- The hollow steel mast of a robot is open at the back. It needs a removable closure over the lift actuator and leads inside.
- Heights are from the top of the mast's foot plate; the mast's top plate begins at 563.
- The mast is 90 wide outside. Its two sides are 4 thick and end in straight rear edges.
- Fixing points: M4 threads in both sides, 8 in from the rear edge, at heights 131, 261, 391 and 521.
- One M20 cable gland enters from behind at height 54, 14 to the left of the middle as seen looking towards the nose.
- No load beyond knocks and hose spray.
- It comes off whenever the actuator is serviced.
- Yearly need: 200.

With threads in the mast's sides, the natural cover is a shallow channel that slips over them from behind. It is laser-cut from 2 mm S235, bent twice on the brake and painted.

It is 90.6 wide inside, which leaves 0.3 beside each wall of the mast. The legs are 20 long, so the screws sit 8 from their edges. The back stands 2 behind the mast's rear edges.

The cover runs from 5 above the foot to 1 below the top plate, 557 in all, so it lifts straight off backwards. The eight 4.5 mm screw holes are drilled after bending; an error in the fold then doesn't move them away from the mast's threads. A 20.4 hole in the back takes the cable gland.

The part in CadQuery (millimetres):

```python
"""Mast cover, drawn upright at its x and z on the robot, whose centre plane lies 138 to the right of the mast's middle.

z = 0 lies 414 below the top of the mast's foot plate, y = 0 is the mast's middle, and the mast's rear edges are at x = 383. The nose points to -x, the left side to -y.
"""

import cadquery as cq

CLEAR = {3: 3.4, 4: 4.5, 5: 5.5, 6: 6.6, 8: 9, 10: 11, 12: 13.5}
FRAME_Z = 396
GASKET_T = 2
DECK_T = 6
DECK_Z = FRAME_Z + GASKET_T + DECK_T
MAST_W = 90
MAST_X = (268, 383)
MAST_TOP = 977
MAST_FOOT_T = 10
MAST_Z = DECK_Z + MAST_FOOT_T
COVER_T, COVER_GAP, COVER_LEG, COVER_SCREWS = 2, 0.3, 20, (545, 675, 805, 935)
MAST_ENTRY = cq.Plane(origin=(MAST_X[1] + COVER_T + 2, -14, 468), xDir=(0, 1, 0), normal=(1, 0, 0))  # the gland on the mast's back

x, y = MAST_X[1] + COVER_T + 2, MAST_W / 2 + COVER_T + COVER_GAP
height = MAST_TOP - MAST_Z - 6
base = cq.Workplane("XY", origin=(x - COVER_LEG, 0, MAST_Z + 5))

inside = (
    base.box(COVER_LEG - COVER_T, 2 * (y - COVER_T), height, centered=(False, True, False))
    .edges("|Z and >X")
    .fillet(COVER_T)
)
screws = (
    cq.Workplane("XZ")
    .pushPoints([(MAST_X[1] - 8, z) for z in COVER_SCREWS])
    .circle(CLEAR[4] / 2)
    .extrude(MAST_W, both=True)
)
gland = cq.Workplane(MAST_ENTRY).circle(20.4 / 2).extrude(2 * COVER_T, both=True)

result = (
    base.box(COVER_LEG, 2 * y, height, centered=(False, True, False))
    .edges("|Z and >X")
    .fillet(2 * COVER_T)
    .cut(inside)
    .cut(screws)
    .cut(gland)
)
```
